- Carries one end of a 1 kg power strip on a 19-inch rack post. Two in each strip, 20,000 a year; supplied loose and plugged in by hand.
- Datum: the strip's end face, and its rear face, which lies level with the post's front.
- Rack: outer edge 23.8 from the end face. M6 holes 15.05 from it, the outer two 31.75 apart, one midway. Post's inner edge 7.5 from it. Unit height 44.45.
- Strip: two plastic slots, 1.8 wide and 9.4 deep, 7.7 ahead of the rear face, each from 8.5 to 15.4 off centre. Crush ribs in them stand 1.3 apart.
- Loads: 150 N toward the post; a 100 N knock along the post, 44.4 ahead of it.
- Dry indoor air. The bracket touches no wiring.

The slots call for a thickness between 1.3 and 1.8, so I take 1.5 steel sheet: S460MC, stamped, tumbled and zinc plated.

The ear lies flat on the post, 43.6 high. A web steps forward to the slots' plane and ends in two prongs, 6 wide and 9 long, with chamfered tips. The ear's edges beside the web butt on the strip and set the overall width; the web itself stays 0.7 clear. Reliefs beside the bend keep it from tearing.

Three slots of 10 x 6.6, long side across the post, take the M6 screws.

A push of 150 N puts 75 N on each prong. Taken at mid-depth, 5.95 from the web's middle plane, that gives 75 x 5.95 / 2.25 mm³ = 198 MPa, against a yield of 460. The knock also twists the bracket: it acts 36.7 ahead of the prongs, which makes 3670 Nmm. At an end outlet one bracket takes nearly all of that. With the prongs' middles 23.3 apart, each then bears up to 158 N, and 158 x 5.95 / 2.25 mm³ = 418 MPa. In S235, which yields at 235, the prongs would miss this load by 78%. Hence S460MC: it yields at 460, only 10% above that stress, and takes the same bends. The knock on one bracket still needs a test.

The model, in CadQuery:

```python
"""Rack bracket, of S460MC sheet: in S235 a knock would bend the prongs."""

import cadquery as cq

FIT = 0.15
ON_BASE = (True, True, False)
SIDE = 44.4
OUTLETS, PITCH = 8, 48.5
CORD_CAP_L, BLANK_L, END_CAP_L = 13.5, 15, 18.5
LENGTH = CORD_CAP_L + BLANK_L + OUTLETS * PITCH + END_CAP_L
KEY_AT = 14.5
KEY_FROM = 8.5
RACK_W, RACK_HOLES, EAR_W, EAR_HOLES, EAR_SLOT = 482.6, 465.1, 43.6, 31.75, (10, 6.6)
EAR_T, EAR_R, EAR_CORNER, WEB_GAP, RELIEF_L = 1.5, 1.2, 4, 0.7, 5
PRONG_W, PRONG_L, PRONG_ROOT, PRONG_CHAMFER = 6, 9, 0.8, 1.2
EAR_L, EAR_HOLE_Y = (RACK_W - LENGTH) / 2, (RACK_HOLES - LENGTH) / 2
WEB_W = 2 * (KEY_FROM + FIT + PRONG_W)
PRONG_Z = SIDE / 2 - KEY_AT
PRONG_BOTTOM, PRONG_TOP = PRONG_Z - EAR_T / 2, PRONG_Z + EAR_T / 2
OUTER_R = EAR_R + EAR_T

relief = cq.Workplane("XY").box(WEB_W, 2 * RELIEF_L, EAR_T, centered=ON_BASE)
relief_slots = (
    cq.Workplane("XY")
    .pushPoints([(-(WEB_W + EAR_T) / 2, 0), ((WEB_W + EAR_T) / 2, 0)])
    .slot2D(2 * RELIEF_L, EAR_T, 90)
    .extrude(EAR_T)
)
ear = (
    cq.Workplane("XY")
    .box(EAR_W, EAR_L, EAR_T, centered=(True, False, False))
    .edges("|Z").edges(">Y").fillet(EAR_CORNER)
    .cut(relief)
    .cut(relief_slots)
    .edges("|Z").edges("<Y").fillet(EAR_R)
)

# The section of a strip that is bent twice, with the inside radius EAR_R
web = (
    cq.Workplane("YZ")
    .moveTo(EAR_L, 0)
    .lineTo(WEB_GAP + OUTER_R, 0)
    .tangentArcPoint((WEB_GAP, OUTER_R), relative=False)
    .lineTo(WEB_GAP, PRONG_BOTTOM - EAR_R)
    .tangentArcPoint((WEB_GAP - EAR_R, PRONG_BOTTOM), relative=False)
    .lineTo(-PRONG_L, PRONG_BOTTOM)
    .lineTo(-PRONG_L, PRONG_TOP)
    .lineTo(WEB_GAP - EAR_R, PRONG_TOP)
    .tangentArcPoint((WEB_GAP + EAR_T, PRONG_TOP - OUTER_R), relative=False)
    .lineTo(WEB_GAP + EAR_T, OUTER_R)
    .tangentArcPoint((WEB_GAP + OUTER_R, EAR_T), relative=False)
    .lineTo(EAR_L, EAR_T)
    .close()
    .extrude(WEB_W / 2, both=True)
)

prong_gap = (  # leaves the two prongs
    cq.Workplane("XY", origin=(0, 0, PRONG_BOTTOM - EAR_R - PRONG_ROOT))
    .box(WEB_W - 2 * PRONG_W, 2 * PRONG_L, SIDE, centered=ON_BASE)
)
ear_slots = (
    cq.Workplane("XY", origin=(0, EAR_HOLE_Y, 0))
    .rarray(EAR_HOLES / 2, 1, 3, 1)
    .slot2D(*EAR_SLOT, 90)
    .extrude(EAR_T)
)

result = (
    ear.union(web)
    .cut(prong_gap)
    .edges("|Z").edges("<Y").chamfer(PRONG_CHAMFER)
    .cut(ear_slots)
)
```
